We need 4,000 a year of the turning nose for a wood lathe's live centre. It grips the end grain with a cup-shaped rim and must not split softwood.

Take the bearing's front face as datum, forwards positive.
- The inner ring is 12 mm bore, 17.1 outside, and runs from 0 to −12. It must be held tightly and located axially. Seal and outer ring stand still around it, as does a 33 mm housing flush with the datum; shield the seal, 25.4 mm across, from dust.
- A renewable point sits on the axis: 1:10 taper, 8 mm diameter at +19.9, reaching back 10 mm, with its tip at +24.9. Thrust must tighten it, and a 3.5 mm rod from behind must free it. It should enter the wood at least 3 mm before the rim.

Wood ends are 22 mm across or more. Keep within 28 mm diameter for gouge room. Loads at the rim: 1,500 N of thrust while gripping, 150 N sideways while turning.

The rim has to bite without spreading the grain. It is 17.6 mm across, with a cup 1.4 mm deep and bevelled at 45 degrees inside, so it squeezes wood mostly inwards. The floor stops it, and the point leads by 3.6 mm. A 0.2 mm land keeps the edge from cracking in the quench.

C45 is turned from bar in two set-ups, hardened to about 48 HRC and ground. The journal is 12.01 mm for a press fit. Its 15 mm shoulder touches only the inner ring and holds the nose's back 1 mm off the housing. That back is 25 mm across, so it covers nearly all of the seal.

The point's socket runs out into a 7 mm bore, 12 mm deep, which leaves 2 mm behind the point so that it wedges and never bottoms. A 4 mm hole admits the rod. The journal relief, 10.8 mm, has R0.5 corners and sees 28 MPa in bending. Both ends have 60 degree seats for grinding between centres.

The model, in build123d:

```python
"""Nose."""

from math import radians, tan
from build123d import *

CENTRE_ANGLE = 30
BEARING_BORE = 12
BEARING_W = 12
NOSE_GAP, NOSE_CHAMFER = 1, 0.3
NOSE_D, STEP_D, CONE_L = 25.2, 20.7, 17
LIP_D, RIM_D, LIP_L = 20, 17.6, 3.3
RIM_LAND, CUP_DEPTH, CUP_ANGLE = 0.2, 1.4, 45
SHOULDER_D = 15  # touches the inner ring only
JOURNAL_D, JOURNAL_L = BEARING_BORE + 0.01, BEARING_W  # m5
JOURNAL_RELIEF_D, JOURNAL_RELIEF_W = 10.8, 1.5
ROOT_R = 0.5  # inside corners, against cracks in the quench
KNOCK_D = 4  # hole through which the point is tapped out
SOCKET_D, SOCKET_DEPTH = 7, 12  # the point's taper runs out in this bore, clear of its floor
MOUTH_D, END_CENTRE_D = 8.5, 7  # 60 degree seats for the grinder's centres, in socket and journal
LEAD_L, LEAD_ANGLE = 1, 30  # lead-in of the journal
POINT_D = 8
POINT_TAPER = 0.1
STEP_Z = NOSE_GAP + CONE_L
RIM_Z = STEP_Z + LIP_L
FLOOR_Z = RIM_Z - CUP_DEPTH


def slope(angle):
    return tan(radians(angle))


def point_d(depth):
    """The diameter of the point's socket at a depth under the cup's floor."""
    return POINT_D - POINT_TAPER * depth


CUP_D = RIM_D - 2 * RIM_LAND
FLOOR_D = CUP_D - 2 * CUP_DEPTH * slope(CUP_ANGLE)
LEAD_W = LEAD_L * slope(LEAD_ANGLE)
SOCKET_L = (POINT_D - SOCKET_D) / POINT_TAPER
MOUTH_L = (MOUTH_D - POINT_D) / (2 * slope(CENTRE_ANGLE) - POINT_TAPER)
FROM_BELOW = (Align.CENTER, Align.CENTER, Align.MIN)


def circle_at(part, d, z):
    """The round edge of diameter d at height z."""
    return [e for e in part.edges().filter_by(GeomType.CIRCLE)
            if abs(2 * e.radius - d) < 1e-3 and abs(e.arc_center.Z - z) < 1e-3]


with BuildPart() as nose:
    with BuildSketch(Plane.XZ):
        Polygon((0, -JOURNAL_L), (JOURNAL_D / 2 - LEAD_W, -JOURNAL_L), (JOURNAL_D / 2, LEAD_L - JOURNAL_L),
                (JOURNAL_D / 2, -JOURNAL_RELIEF_W), (JOURNAL_RELIEF_D / 2, -JOURNAL_RELIEF_W),
                (JOURNAL_RELIEF_D / 2, 0), (SHOULDER_D / 2, 0), (SHOULDER_D / 2, NOSE_GAP),
                (NOSE_D / 2, NOSE_GAP), (STEP_D / 2, STEP_Z), (LIP_D / 2, STEP_Z), (RIM_D / 2, RIM_Z),
                (0, RIM_Z), align=None)
    revolve(axis=Axis.Z)
    chamfer(circle_at(nose, NOSE_D, NOSE_GAP), NOSE_CHAMFER)
    # Cup, the point's socket, and the knock-out hole with its centre seat
    with Locations((0, 0, FLOOR_Z)):
        Cone(FLOOR_D / 2, CUP_D / 2, CUP_DEPTH, align=FROM_BELOW, mode=Mode.SUBTRACT)
    with BuildSketch(Plane.XZ):
        with Locations((0, FLOOR_Z)):
            Polygon((0, 0), (0, -SOCKET_DEPTH), (SOCKET_D / 2, -SOCKET_DEPTH), (SOCKET_D / 2, -SOCKET_L),
                    (point_d(MOUTH_L) / 2, -MOUTH_L), (MOUTH_D / 2, 0), align=None)
    revolve(axis=Axis.Z, mode=Mode.SUBTRACT)
    with Locations(Location((0, 0, -JOURNAL_L), (180, 0, 0))):
        CounterSinkHole(KNOCK_D / 2, END_CENTRE_D / 2, counter_sink_angle=2 * CENTRE_ANGLE)
    fillet(circle_at(nose, SOCKET_D, FLOOR_Z - SOCKET_DEPTH) + circle_at(nose, SHOULDER_D, NOSE_GAP)
           + circle_at(nose, JOURNAL_RELIEF_D, 0) + circle_at(nose, JOURNAL_RELIEF_D, -JOURNAL_RELIEF_W), ROOT_R)

result = nose.part
```
